Two of these per truck, 80 a year, tie the fork bars to the rollers that run up the mast. The forks carry 1,200 kg centred 600 mm out.

Set x = 0 at the bars' rear faces, positive to the rear, and z = 0 at the lower bar's middle. Both bars are 100 mm high; the upper one's middle is at z = 207. They are welded to your part.

Roller stubs with 25 mm shanks stand at x = 186, z = -298 and 212, pointing outward. The load presses each roller with 10 kN, the upper one forward and the lower one back. A lift chain's anchor block, 40 mm square and 60 high, is welded to the inner face at x = 149, z = 12, and pulls up with 6.8 kN.

Mast ties pass at x = 223. With the forks down, the floor is at z = -378. A 4 mm sensor cable crosses at x = 20, z = 97.

The main forces act fore and aft and upward, so a flat plate takes them edge on. I use 20 mm S355, laser cut, with the two stub holes drilled for fit.

Beside the bars the plate is 218 mm deep, from their rear faces to 5 mm short of the mast's ties. It reaches from z = -83 to 267, so both bars are welded over their full height.

Below that only the lower roller's push remains, so the plate narrows to a leg 118 mm wide. At the leg's top the moment is 10 kN × 215 mm = 2.15 kN m. Divided by 46,400 mm³, that makes 46 MPa. The inner corner there is rounded at 20 mm to ease the stress.

The leg ends 25 mm above the floor with the forks down. A notch 20 mm high and 30 mm deep in the front edge lets the sensor cable through between the bars.

The part in CadQuery (millimetres):

```python
"""Carriage cheek. The brief's x = 0, z = 0 lies at x = -265, z = 898 here."""

import cadquery as cq

INNER_X = -79
CARRIAGE_ROLLER_Z = (600, 1110)
STUB_SHANK = (25, 14)
HEEL_X = -295
HEEL_Z = 535
GROOVE_OUT = 460
BAR = (30, 100)
BAR_BACK = HEEL_X + BAR[0]
CARRIAGE_T = 20
CARRIAGE_REAR = -47
CARRIAGE_LEG = -165
CARRIAGE_Z = (545, 815, 1165)
JUNCTION = (110, 56, 40)

low, waist, top = CARRIAGE_Z

holes = (
    cq.Workplane("XZ")
    .pushPoints([(INNER_X, z) for z in CARRIAGE_ROLLER_Z])
    .circle(STUB_SHANK[0] / 2)
    .extrude(CARRIAGE_T, both=True)
)
slot = (
    cq.Workplane("XZ")
    .center(BAR_BACK, HEEL_Z + GROOVE_OUT)
    .slot2D(JUNCTION[2] + 20, 20)
    .extrude(CARRIAGE_T, both=True)
)

cheek = (
    cq.Workplane("XZ")
    .polyline([
        (BAR_BACK, waist),
        (CARRIAGE_LEG, waist),
        (CARRIAGE_LEG, low),
        (CARRIAGE_REAR, low),
        (CARRIAGE_REAR, top),
        (BAR_BACK, top),
    ])
    .close()
    .extrude(CARRIAGE_T / 2, both=True)
    .edges("|Y")
    .filter(lambda e: abs(e.Center().x - CARRIAGE_LEG) < 1)
    .fillet(20)
    .cut(holes)
    .cut(slot)
)

result = cheek
```
